The waist of an industrial arm turns 170° either way from its middle position. If the controller fails, this part, fixed under the turning turret, must hit a fixed dog on the base.

Datum: the waist axis and the turret's flat seat, which faces down.
- Seat: 92 mm wide, from 120 to 160 mm radius. It has two M10 threads at 139 mm radius, 24 mm either side of the centre line, and two 8 mm dowels on that line at 130 and 144 mm.
- Dog: 18 mm wide, from 120 to 138 mm radius, its top 51 mm below the seat. It stands opposite the part in the middle position. The base's face lies 75 mm below the seat.
- A reducer of 118 mm radius starts 10 mm below the seat.
- No contact before 170°.
- Blow: 38 kN sideways at 130 mm radius, from either side.
- Oil mist; visible from outside. 100 a year.

The blow lands about 60 mm below the seat, so this is a short cantilever. Its post is 20 mm wide: with half the dog that makes 19 mm at 130 mm radius, or 8.4°, so contact comes at about 171°. A 30 mm post would touch before 170°.

The post alone, 30 mm deep, would see 38 kN × 48 mm / 2,000 mm³ = 910 MPa where it joins its 12 mm flange. A 4 mm web, 72 mm wide, across the back brings that to about 460 MPa. It stands at 148 mm radius and more, so the dog passes inside it. The inner corners beside the post have 5.5 mm radii. Where the web's face meets the post and the flange, the part as drawn has sharp corners; they need a 0.5 mm radius before it is hardened, which still clears the screw heads, 1 mm from the web.

I mill it from 42CrMo4 flat bar and harden it to 38 HRC, which leaves about twofold strength. The flange spreads to 72 mm so that the screws, 24 mm out, can hold the tipping moment. The dowels and the screws' grip share the side force. The post ends 6 mm above the base. Paint keeps off rust.

The part in OpenSCAD (millimetres):

```openscad
// Stop block. z runs up the waist axis from the base's underside: the turret's seat is at z = 325, the base's face at z = 250. The part lies on the -x side.

$fn = 96;
eps = 0.01;

DOG_Z = 250;
STOP_Z = 325;
STOP_X = [-152, -122];
STOP_RIB_T = 4;
STOP_RIB_H = 52;

STOP_BOLT_CLEARANCE = 11;  // M10
STOP_BOLT_GRIP = 12;
STOP_BOLTS = [for (y = [-24, 24]) [-139, y]];

STOP_DOWEL_D = 8;
STOP_DOWEL_LENGTH = 16;
STOP_DOWELS = [for (x = [-144, -130]) [x, 0]];

STEM = 10;  // half widths
HEAD = 36;
FOOT_R = 1;
INNER_R = 5.5;
RIB_R = 2;

function arc(centre, r, from, to, n = $fn / 4) =
    [for (i = [0:n]) let (a = from + (to - from) * i / n) centre + r * [cos(a), sin(a)]];

function about_v(half) =
    concat(half, [for (i = [len(half) - 1:-1:0]) [-half[i][0], half[i][1]]]);

// A tee whose head reaches from z = under up to the seat
module tee(under, tip_r = 0) {
    polygon(about_v(concat(
        arc([STEM - FOOT_R, DOG_Z + 6 + FOOT_R], FOOT_R, -90, 0),
        arc([STEM + INNER_R, under - INNER_R], INNER_R, 180, 90),
        tip_r > 0 ? arc([HEAD - tip_r, under + tip_r], tip_r, -90, 0) : [[HEAD, under]],
        [[HEAD, STOP_Z]]
    )));
}

// Extrudes a YZ profile between two levels of x
module slab(start, end) {
    translate([start, 0, 0])
        rotate([90, 0, 90])
            linear_extrude(end - start)
                children();
}

// Holes down from the turret's seat
module holes(points, d, depth) {
    for (p = points)
        translate([p[0], p[1], STOP_Z - depth])
            cylinder(d = d, h = depth + eps);
}

difference() {
    union() {
        slab(STOP_X[0], STOP_X[1])
            tee(STOP_Z - STOP_BOLT_GRIP);
        // across its back
        slab(STOP_X[0], STOP_X[0] + STOP_RIB_T)
            tee(STOP_Z - STOP_RIB_H, RIB_R);
    }
    holes(STOP_BOLTS, STOP_BOLT_CLEARANCE, STOP_BOLT_GRIP + eps);
    holes(STOP_DOWELS, STOP_DOWEL_D, STOP_DOWEL_LENGTH / 2 + 1);
}
```
